An angle sensor reads a ring magnet on the end of a motor's hollow hub, and we need the piece that carries the magnet. The hub ends in a Ø15.7 pocket, 2.7 mm deep. Its floor is our datum, and it has a Ø7.5 window into the open bore above.

The magnet is Ø14 × 4 with a Ø5 hole, magnetised across its diameter, and its upper face lies at the datum. The sensor's plane is 8.4 mm below the datum, on the axis, and the circuit board starts at 6.3 mm. The piece mustn't disturb the field, and may add no more than 0.05 mm to the magnet's offset from the axis. Whatever falls into the bore must not reach the board. It turns at up to 924 rpm. Quantity: 1,500 a year.

A steel cup would short the field, so this one is aluminium. It's turned inside and outside in one chucking, because any runout between the two would show as an angle error. The outside is 15.68 in the 15.7 pocket and the inside 14.04 round the magnet. Even with both pushed to one side, the magnet is only 0.03 off.

The magnet's own hole and the window above it would let a dropped screw or chip through, so the cup has a closed floor, 0.8 thick. With the 4 mm magnet that makes 4.8 in all, and leaves 1.5 to the board. The upper 2.7 is bonded in the pocket, and the magnet is glued into the cup. A chamfer on its rim eases it in.

The part in CadQuery (millimetres):

```python
"""Magnet holder. A cup that is bonded into the hub's end; its floor shuts the bore off from the board. z = 0 is its rim"""

import cadquery as cq

CHAMFER = 0.3
EDGE_BREAK = 0.15
POCKET_D, HOLDER_PLAY, HOLDER_FLOOR = 15.7, 0.02, 0.8
TARGET_D, TARGET_H, TARGET_PLAY = 14, 4, 0.04

outside, inside, bottom = POCKET_D - HOLDER_PLAY, TARGET_D + TARGET_PLAY, -TARGET_H - HOLDER_FLOOR
holder = (
    cq.Workplane("XZ")
    .polyline([
        (0, bottom),
        (outside / 2 - CHAMFER, bottom),
        (outside / 2, bottom + CHAMFER),
        (outside / 2, -CHAMFER),
        (outside / 2 - CHAMFER, 0),
        (inside / 2 + EDGE_BREAK, 0),
        (inside / 2, -EDGE_BREAK),
        (inside / 2, -TARGET_H),
        (0, -TARGET_H),
    ])
    .close()
    .revolve(360, (0, 0, 0), (0, 1, 0))
)

result = holder
```
